Design the lid of the robot's base, on which a lifting unit stands. It closes two bays to IP52. Weight matters. Origin at the robot's middle; the lid's underside is at z = 314 above the floor, on steel bars.

- **Outline below it:** corner covers on 1,304 x 864 mm with 55 mm radii. Between them, hatches lie at x = ±621 for y within ±229, and at y = ±407 for x within ±391. The covers turn in from (±652, ±252) and (±422, ±432).
- **Threads in the bars:** M6 at (±478, ±200), (±478, ±375) and (±160, 0); M12 for the lifting unit at (±478, ±338).
- **Load:** about 6 kN down at each of four spots of 20 x 40 mm over the bars.
- **Plugs and guide rods** pass through areas of 170 x 140 mm centred at (0, ±190).
- **Bumpers** are fixed along the edge; the lifting unit needs a flat top.

Yearly need: 300.

Weight and a flat top decide this one. I take 6 mm aluminium 6061-T6: about 1.0 m² x 6 mm x 2.7 = 16 kg, where steel of the same thickness would weigh 47 kg. The lifting unit presses over the steel bars, so the plate is squeezed and hardly bent: 6,000/(20 x 40) = 7.5 MPa.

It is cut by laser, countersunk and anodised. The outline follows the corner covers and steps in over the hatches, which gives the bumpers a continuous edge.

Ten M6 screws hold it. Their countersinks are 13.5 mm wide and about 3.5 mm deep, so the heads lie flush and over 2 mm of straight hole remains below. The M12 bolts pass through 13.5 mm holes into the bars, so they clamp the lid but need no thread in it. The two openings have 8 mm corners.

Bare metal on metal would let drips into the bays and miss IP52. The lid is therefore laid on a bead of sealant, not drawn here, that runs round both bays and round each screw hole.

The part in OpenSCAD (millimetres):

```openscad
// Top cover. Its underside is drawn at z = 0, which lies 314 above the floor.

$fn = 96;
eps = 0.01;

COVER_X = 652;
COVER_Y = 432;
COVER_R = 55;
HATCH_X = 621;
HATCH_Y = 407;
CORNER_END_X = 422;  // where a corner cover turns in toward the hatches
CORNER_END_Y = 252;
HATCH_END_X = 391;
HATCH_END_Y = 229;
SKIN = 2;
TOP_T = 6;
WELL_L = 170;  // the two openings for plugs and guide rods
WELL_W = 140;
WELL_Y = 190;
RAIL_X = 478;
CROSS_X = 160;
TOP_SCREW_Y = [200, 375];
BOLT_Y = 338;
CLEAR_6 = 6.6;
CLEAR_12 = 13.5;
SINK_R = 6.75;
SIDES = [-1, 1];  // left, right; or front, rear

// The four corners of a hole pattern.
function grid(length, width) =
    [for (a = SIDES, b = SIDES) [a * length / 2, b * width / 2]];

TOP_SCREWS = concat(
    [for (a = SIDES, b = SIDES, y = TOP_SCREW_Y) [a * RAIL_X, b * y]],
    [for (a = SIDES) [a * CROSS_X, 0]]
);
LIFT_BOLTS = grid(2 * RAIL_X, 2 * BOLT_Y);

function reversed(v) = [for (i = [len(v) - 1 : -1 : 0]) v[i]];
function xy(c) = [c[0], c[1]];
function unit(v) = v / norm(v);

// The arc that rounds an outer corner p, with a and b pointing to its neighbours.
function rounded(p, a, b, r) =
    let (
        half = acos(a * b) / 2,
        centre = p + unit(a + b) * r / sin(half),
        start = p + a * r / tan(half) - centre,
        from = atan2(start[1], start[0]),
        sweep = 180 - 2 * half,
        n = ceil($fn * sweep / 360)
    )
    [for (i = [0 : n]) let (t = from + sweep * i / n) centre + r * [cos(t), sin(t)]];

// A face through corners [u, v, radius], counterclockwise; radius 0 is sharp.
module outline(corners) {
    n = len(corners);
    polygon([
        for (k = [0 : n - 1])
            let (
                p = xy(corners[k]),
                r = corners[k][2],
                a = unit(xy(corners[(k + n - 1) % n]) - p),
                b = unit(xy(corners[(k + 1) % n]) - p)
            )
            each (r > 0 ? rounded(p, a, b, r) : [p])
    ]);
}

// The corners of an outline that is symmetric about u = 0.
function mirrored(half) =
    concat(half, [for (c = reversed(half)) [-c[0], c[1], c[2]]]);

// Round holes in a sketch.
module pierce(d, points) {
    for (p = points) translate(p) circle(d = d);
}

// A rectangular window with round corners, centred.
module window(length, width, r) {
    offset(r = r) square([length - 2 * r, width - 2 * r], center = true);
}

// A countersunk through hole, with its head at the top face.
module countersunk_hole(r, sink_r) {
    depth = sink_r - r;  // 90 degree countersink
    translate([0, 0, -eps]) cylinder(r = r, h = TOP_T + 2 * eps);
    translate([0, 0, TOP_T - depth]) cylinder(r1 = r, r2 = sink_r + eps, h = depth + eps);
}

CORNER_EDGE = [
    [HATCH_X, HATCH_END_Y, 0],
    [COVER_X, CORNER_END_Y, 4 + SKIN],
    [COVER_X, COVER_Y, COVER_R],
    [CORNER_END_X, COVER_Y, 4 + SKIN],
    [HATCH_END_X, HATCH_Y, 0]
];

rear = concat([for (c = reversed(CORNER_EDGE)) [c[0], -c[1], c[2]]], CORNER_EDGE);

difference() {
    linear_extrude(TOP_T)
        difference() {
            outline(mirrored(rear));
            for (s = SIDES)
                translate([0, s * WELL_Y]) window(WELL_L, WELL_W, 8);  // plugs and guide rods pass here
            pierce(CLEAR_12, LIFT_BOLTS);
        }
    for (p = TOP_SCREWS)
        translate(p) countersunk_hole(CLEAR_6 / 2, SINK_R);
}
```
